- This finger lever keeps an open drone arm from dropping, and lets it fold when pressed 20 degrees inward.
- Datum: its pin axis, level; x outward, z up. The pin is 5 mm, between cheeks 20 mm apart. It is an eccentric: turning it in the cheeks moves the lever up to 0.3 mm in or out, which sets the catch's gap to the teeth.
- The arm has two teeth, from 5.5 to 9.9 mm either side of the middle. Their outer faces are arcs of 10.97 mm radius about the pin; their tips stand 3.5 mm above it. A falling arm drives them outward; a rising arm must click in.
- Rotor leads pass under the lever's outer end.
- Upper body plate at z = 11 to 13, with a slot 6.6 mm wide from x = -15 to -1. Lower plate at z = -26 to -24, with a slot 6.6 mm wide outward from x = -13.
- Stop faces at x = -10.9, for z = 2 to 11 and z = -24 to -19.
- A spring pushes outward with 19 N at x = -6.5, z = 6.5.
- 1,800 a year, used outdoors.

Finger piece, hub and catch are one piece of 7075-T6, profiled and reamed together so that the catch keeps its distance from the pin.

The catch is a bar across the nose, 11 mm from the pin and 0.03 mm beyond the teeth. It hangs about 3 mm below their tips. Because the teeth are arcs about the pin, their push runs through it and does not turn the lever. A chisel end lets the catch ride over rising teeth, and grooves behind it give them room. The nose climbs 9 degrees outward, over the leads.

Hub and nose are 19.8 mm wide, to run between the cheeks. The rest is a 5 mm blade with 0.8 mm on each side in the slots. Shut, its tail rests on the lower stop; open, its stem meets the upper one.

The spring gives 19 x 6.5 = 124 N mm. A finger 22 mm above the pin therefore starts it with about 6 N.

CAD program (build123d, mm):

```python
"""Release lever. Here the pin lies along z; x runs along the nose, 9 degrees above the brief's x, and y points up, square to the nose."""

from math import cos, radians, sin
from build123d import *

EDGE_BREAK = 0.3
GAP = 35
PIVOT_H = 11.5
FORK_GAP = 20
SIDE_PLAY = 0.1  # each side of the lever, which runs greased on the hard-anodised cheeks
LEVER_R, LEVER_UP, LEVER_T, LEVER_W, LEVER_THROW = 187.5, 12.5, 5, FORK_GAP - 2 * SIDE_PLAY, 20
STEM_IN, STEM_OUT, TAIL_OUT = -6.5, -2.5, -7.2
BRIDGE_R = LEVER_R + (STEM_IN - (GAP - PIVOT_H - LEVER_UP) * sin(radians(LEVER_THROW))) / cos(radians(LEVER_THROW))
TAIL_IN = BRIDGE_R - LEVER_R  # shut, the tail rests on the lower stop face; open, the stem meets the upper one
HUB_R, HUB_FRONT, NOSE_RISE, NOSE_CORNER, TOOTH_WAY_R = 4.5, 4.2, 9, 2.7, 3  # the nose climbs outward, over the leads
CATCH_REACH = 11
CATCH_L = 5.5
CATCH_LOW = -1.2
CATCH_HIGH = 3.3
LEVER_PIN_D = 5


def turned(x, y, angle):
    return x * cos(radians(angle)) - y * sin(radians(angle)), x * sin(radians(angle)) + y * cos(radians(angle))


def outline(*corners):
    """A face through corners (x, y), or (x, y, radius) where one is rounded."""
    with BuildSketch() as sketch:
        Polygon(*[c[:2] for c in corners], align=None)
        for x, y, radius in [c for c in corners if len(c) > 2]:
            fillet(sketch.vertices().sort_by_distance((x, y, 0))[0], radius)
    face = sketch.sketch.face()
    return face if face.normal_at().Z > 0 else -face


def lever_side():
    """x runs along the nose, whose chisel end rides over the teeth. The finger piece stands above the pin, and the tail below."""
    end = CATCH_REACH + CATCH_L
    nose = [(0.5, -4.6, 4), (CATCH_REACH, CATCH_LOW), (CATCH_REACH + 1.5, CATCH_LOW), (end, 1.8, 0.5), (end, CATCH_HIGH, 0.8)]
    finger = [(STEM_OUT, 4.3, NOSE_CORNER), (STEM_OUT, 22, 10), (-11.5, 28.5, 1.2), (-13.5, 26, 1.2), (STEM_IN, 20.5, 7)]
    tail = [(STEM_IN, -4, 20), (TAIL_IN, -15, 15), (TAIL_IN, -26.5, 7), (-16.5, -34, 1.2), (-14, -36, 1.2), (TAIL_OUT, -27, 10), (TAIL_OUT, -15, 10)]
    return outline(*nose, *[(*turned(x, y, -NOSE_RISE), r) for x, y, r in finger + tail])


def lever_head():
    """The part of the lever that fills the gap between the cheeks, less the side play: its hub and its nose."""
    with BuildSketch() as head:
        with Locations((-HUB_R, 0)):
            SlotOverall(CATCH_REACH + CATCH_L + 2 * HUB_R, 2 * HUB_R, align=(Align.MIN, Align.CENTER))
    return head.sketch


def tooth_ways():
    """Seen from above: a way for each tooth, between the hub and the catch."""
    with BuildSketch() as ways:
        with Locations((HUB_FRONT, LEVER_T / 2)):
            RectangleRounded(CATCH_REACH - HUB_FRONT, LEVER_W - LEVER_T, TOOTH_WAY_R, align=(Align.MIN, Align.MIN))
        mirror(about=Plane.XZ)
    return ways.sketch


with BuildPart() as lever:
    with BuildSketch():
        add(lever_side())
        add(lever_head(), mode=Mode.INTERSECT)
    extrude(amount=LEVER_W / 2, both=True)
    extrude(lever_side(), amount=LEVER_T / 2, both=True)
    with BuildSketch(Plane.XZ):
        add(tooth_ways())
    extrude(amount=2 * HUB_R, both=True, mode=Mode.SUBTRACT)
    Hole(LEVER_PIN_D / 2)
    chamfer(lever.edges().filter_by(GeomType.CIRCLE).filter_by(lambda e: e.is_closed), EDGE_BREAK)

result = lever.part
```
